Behind each lower-leg tube of an exoskeleton sits a small circuit board. Its button releases the knee brake, so an accidental press is dangerous. Design the half of the enclosure that carries the board; a lid closes it at x = 0.

Datum: the tube's axis, at the board's mid-height; y backward, z up. This half lies at negative x.

- Tube: 29.94 mm diameter. A screw head stands on it at z = −4. Box and lid must grip the tube without turning.
- Board: 60 × 94 × 1.6 mm, from y = 37 to 97 and from x = −10.5 to −8.9, with holes at y = 91, z = ±41.
- Button: at x = −5, z = 0, its tip at y = 102.
- Plugs leave at top and bottom, at y = 76. Their cables need holding about 64 mm from mid-height.
- A calf strap passes at x = −24.
- The same piece serves both legs; 80 a year.

The release button governs the back wall. A round well, 14 mm inside, rises 6 mm from it, so the tip lies 4 mm below the rim: a fingertip reaches it, a chair edge doesn't. This half carries the larger part of the well, cut off at the joint with the lid.

The body is a tray 66 × 100 mm and 17 mm deep with 2 mm walls, which leaves 7 mm to the strap. The board rests on two posts and a ledge.

A half saddle, 20 mm high, holds the tube between z = 20 and 40, clear of the screw head. It stops 0.4 mm short of the joint, so the screws pinch the tube before the halves meet.

Windows at both ends pass the plugs. Beyond each, a flat tongue with a T-shaped end takes the cable's tie.

Saddle, well and tongues point in different directions, which sintered PA12 allows without a tool. Screws cut their own threads in 2.2 mm holes.

The part in build123d (millimetres):

```python
"""Shank box."""

from math import asin, atan2, ceil, cos, degrees, hypot, radians, sin, tan
from typing import NamedTuple
from build123d import *

BOARD = 1.6
SHANK_D = 30
BOX_HALF = 17
BOX_FRONT = 34
BOX_BACK = 100
BOX_HEIGHT = 100
BOX_BOARD_X = -10.5
X, Y, Z = Vector(1, 0, 0), Vector(0, 1, 0), Vector(0, 0, 1)
CUT = Mode.SUBTRACT


def polar(r, angle):
    return r * cos(radians(angle)), r * sin(radians(angle))


class Round(NamedTuple):
    """A circle that an outline wraps round, anticlockwise."""

    x: float
    y: float
    r: float


def arc_corners(x, y, r, start, end):
    """An anticlockwise arc as rounded corners."""
    count = ceil((end - start) / 100)
    step = (end - start) / count
    spots = [polar(r / cos(radians(step / 2)), start + (k + 0.5) * step) for k in range(count)]
    return [(x + u, y + v, r) for u, v in spots]


def corners(points):
    def normal(a, b):
        ra, rb = (p.r if isinstance(p, Round) else 0 for p in (a, b))
        return degrees(atan2(b[1] - a[1], b[0] - a[0]) - asin((rb - ra) / hypot(b[0] - a[0], b[1] - a[1]))) - 90

    out = []
    for k, p in enumerate(points):
        if isinstance(p, Round):
            start = normal(points[k - 1], p)
            out += arc_corners(*p, start, start + (normal(p, points[(k + 1) % len(points)]) - start) % 360)
        else:
            out.append((*p, 0)[:3])
    return out


def path(points, closed=True):
    """Lines (a, b) and arcs (a, middle, b) through corners (x, y) or (x, y, radius)."""
    points, turns = corners(points), []
    for k, (x, y, r) in enumerate(points):
        here = Vector(x, y)
        if not r:
            turns.append((here,))
            continue
        back, on = ((Vector(*points[(k + i) % len(points)][:2]) - here).normalized() for i in (-1, 1))
        half = radians(back.get_angle(on)) / 2
        turns.append((here + back * r / tan(half), here + (back + on).normalized() * (r / sin(half) - r), here + on * r / tan(half)))
    pieces = []
    for turn, following in zip(turns, turns[1:] + turns[:closed]):
        if len(turn) == 3:
            pieces.append(turn)
        if (following[0] - turn[-1]).length > 1e-6:
            pieces.append((turn[-1], following[0]))
    return pieces


def sketch(plane, pieces):
    with BuildSketch(plane) as face:
        with BuildLine():
            for piece in pieces:
                Line(*piece) if len(piece) == 2 else ThreePointArc(*piece)
        make_face()
    return face.sketch


def oblong(x0, x1, y0, y1, r=0):
    return [(x0, y0, r), (x1, y0, r), (x1, y1, r), (x0, y1, r)]


def centred(w, h, r=0, x=0, y=0):
    return oblong(x - w / 2, x + w / 2, y - h / 2, y + h / 2, r)


def symmetric(half):
    """The right half of an outline, from the bottom up, and its mirror image."""
    return half + [(-p[0], *p[1:]) for p in half[::-1]]


def plane_at(axis, start, end):
    return {"x": Plane.YZ.offset(start), "y": Plane.XZ.offset(-end), "z": Plane.XY.offset(start)}[axis]


def pad(axis, outline, start, end, mode=Mode.ADD):
    """Extrudes an outline along an axis; it is drawn in (y, z), (x, z) or (x, y)."""
    plane = plane_at(axis, *sorted((start, end)))
    extrude(sketch(plane, path(outline)), abs(end - start), dir=plane.z_dir, mode=mode)


def boss(axis, d, start, end, at=(0, 0), mode=Mode.ADD):
    with BuildSketch(plane_at(axis, *sorted((start, end)))) as face:
        with Locations(at):
            Circle(d / 2)
    extrude(face.sketch, abs(end - start), mode=mode)


def spin(outer, inner=(), plane=Plane.XY, mode=Mode.ADD):
    """Revolves about z; outer and inner are (diameter, z) or (diameter, z, radius), both with z rising."""
    inner = list(inner) or [(0, outer[0][1]), (0, outer[-1][1])]
    section = Plane(plane.origin, plane.x_dir, -plane.y_dir)
    revolve(sketch(section, path([(d / 2, *rest) for d, *rest in [*outer, *inner[::-1]]])), Axis(plane.origin, plane.z_dir), mode=mode)


def plain(d, start, end):
    return [(d, start), (d, end)]


class Bore(NamedTuple):
    at: Vector
    along: Vector
    d: float
    depth: float
    kind: str = "drill"  # or tap, ream, bore
    blind: bool = False
    sink: float = 0  # the mouth's diameter, at 90 degrees
    seat: tuple = (0, 0)  # counterbore: diameter, depth
    pitch: float = 0

    @property
    def core(self):
        """Diameter and depth of the drilled hole."""
        d = {"drill": self.d, "tap": self.d - self.pitch + 0.01, "ream": self.d - (0.2 if self.d < 13 else 0.5), "bore": self.d - 0.5}[self.kind]
        return round(d, 1), self.depth + (3 * self.pitch + (self.kind == "ream")) * self.blind


def drilled(d, at, along, depth, blind=False):
    return Bore(Vector(at), along, d, depth, blind=blind)


def holes(bores):
    """Cuts holes in the part that is being built."""
    tools = []
    for b in bores:
        mouth = [(b.sink, -0.5), (b.sink, 0), (b.d, (b.sink - b.d) / 2)] if b.sink else [(b.d, -0.5)]
        if b.seat[0]:
            mouth = [(b.seat[0], -0.5), b.seat, (b.d, b.seat[1])]
        core, deep = b.core
        point = [(core, b.depth), (core, deep), (0, deep + 0.3 * core)] if b.blind and b.kind != "bore" else []
        with BuildPart(mode=Mode.PRIVATE) as tool:
            spin([*mouth, (b.d, b.depth), *point], plane=Plane(b.at, z_dir=b.along))
        tools.append(tool.part)
    if tools:
        add(tools, mode=CUT)


def finish(piece, bores=(), **features):
    """Drills a piece, and keeps its undrilled blank and its bores with it."""
    features.setdefault("blank", piece.part)
    holes(bores)
    part = piece.part
    vars(part).update(features, bores=list(bores))
    return part


SADDLE_Z = 30
BOX_MIDDLE = (BOX_FRONT + BOX_BACK) / 2
BOX_SOCKET_Y, BOX_TIE = 76, 64
RELEASE_X, WELL_D, WELL_DEPTH = -5, 14, 6
BOX_POSTS = [(BOX_MIDDLE + 24, z) for z in (-41, 41)]
BOX_SCREWS = [Bore(Vector(BOX_HALF, y, z), -X, 3.2, BOX_HALF - BOX_BOARD_X - BOARD, seat=(6.5, BOX_HALF - BOX_BOARD_X - BOARD - 2)) for y, z in BOX_POSTS]
SADDLE_SCREWS = [drilled(3.2, (5, y, SADDLE_Z), -X, 5) for y in (-21, 26)]
BOX_HOOD_SCREW = [drilled(3.2, (9, 0, 2), -Z, 2)]


def shank_box(way):
    """One half of the box for the shank's board."""
    half, wall = BOX_HEIGHT / 2, 2
    with BuildPart() as well:  # the release button lies 4 below its rim, where only a fingertip gets to it
        spin([(WELL_D + 6, 0), (WELL_D + 4, WELL_DEPTH)], plain(WELL_D, 0, WELL_DEPTH), Plane((RELEASE_X, BOX_BACK, 0), z_dir=Y))
        split(bisect_by=Plane.YZ, keep=Keep.TOP if way > 0 else Keep.BOTTOM)
    with BuildPart() as piece:
        pad("x", oblong(BOX_FRONT, BOX_BACK, -half, half, 6), 0, way * BOX_HALF)
        chamfer(piece.faces().sort_by(Axis.X)[-1 if way > 0 else 0].edges(), 1.2)
        boss("z", SHANK_D + 6, SADDLE_Z - 10, SADDLE_Z + 10)
        pad("x", oblong(-26, BOX_FRONT, SADDLE_Z - 10, SADDLE_Z + 10), -9, 5)
        pad("x", oblong(-30, BOX_FRONT, -half, half), way * 0.4, -way * 30, CUT)
        boss("z", SHANK_D - 0.06, 0, half, mode=CUT)
        pad("x", oblong(BOX_FRONT + wall, BOX_BACK - wall, wall - half, half - wall, 4), 0, way * (BOX_HALF - wall), CUT)
        add(well.part)
        for post in BOX_POSTS:
            boss("x", 9, BOX_BOARD_X + BOARD * (way > 0), way * (BOX_HALF - 1), post)
        if way > 0:
            pilots = [drilled(2.2, (BOX_HOOD_SCREW[0].at.X, BOX_SOCKET_Y, end * half), -Z * end, 8) for end in (1, -1)]
            for end in (1, -1):
                pad("x", centred(8, 8, 0, BOX_SOCKET_Y, end * (half - 4)), 5, BOX_HALF - 1.5)
            return finish(piece, BOX_SCREWS + SADDLE_SCREWS + pilots)
        pad("x", oblong(BOX_FRONT + 1, BOX_FRONT + 5, -30, 30), 1 - BOX_HALF, BOX_BOARD_X)  # ledge under the board
        for end in (1, -1):
            pad("z", oblong(BOX_BOARD_X + 0.5, 1, BOX_SOCKET_Y - 8, BOX_SOCKET_Y + 8), end * (half - 3), end * half, CUT)  # sockets
            tongue = symmetric([(2.5, half - 1.5), (2.5, BOX_TIE + 2.5), (4.5, BOX_TIE + 2.5), (4.5, BOX_TIE + 5)])  # the cable is tied to it
            pad("x", [(BOX_SOCKET_Y + y, end * z) for y, z in tongue][::end], BOX_BOARD_X - 2.5, BOX_BOARD_X + 0.5)
        pad("y", oblong(BOX_BOARD_X + 1, 1, -4, 4), BOX_BACK - 3, BOX_BACK, CUT)  # release button
        pilots = [drilled(2.2, (BOX_BOARD_X, *post), -X, BOX_HALF + BOX_BOARD_X) for post in BOX_POSTS] + [drilled(2.2, (0, s.at.Y, SADDLE_Z), -X, 9) for s in SADDLE_SCREWS]
        return finish(piece, pilots)


result = shank_box(-1)
```
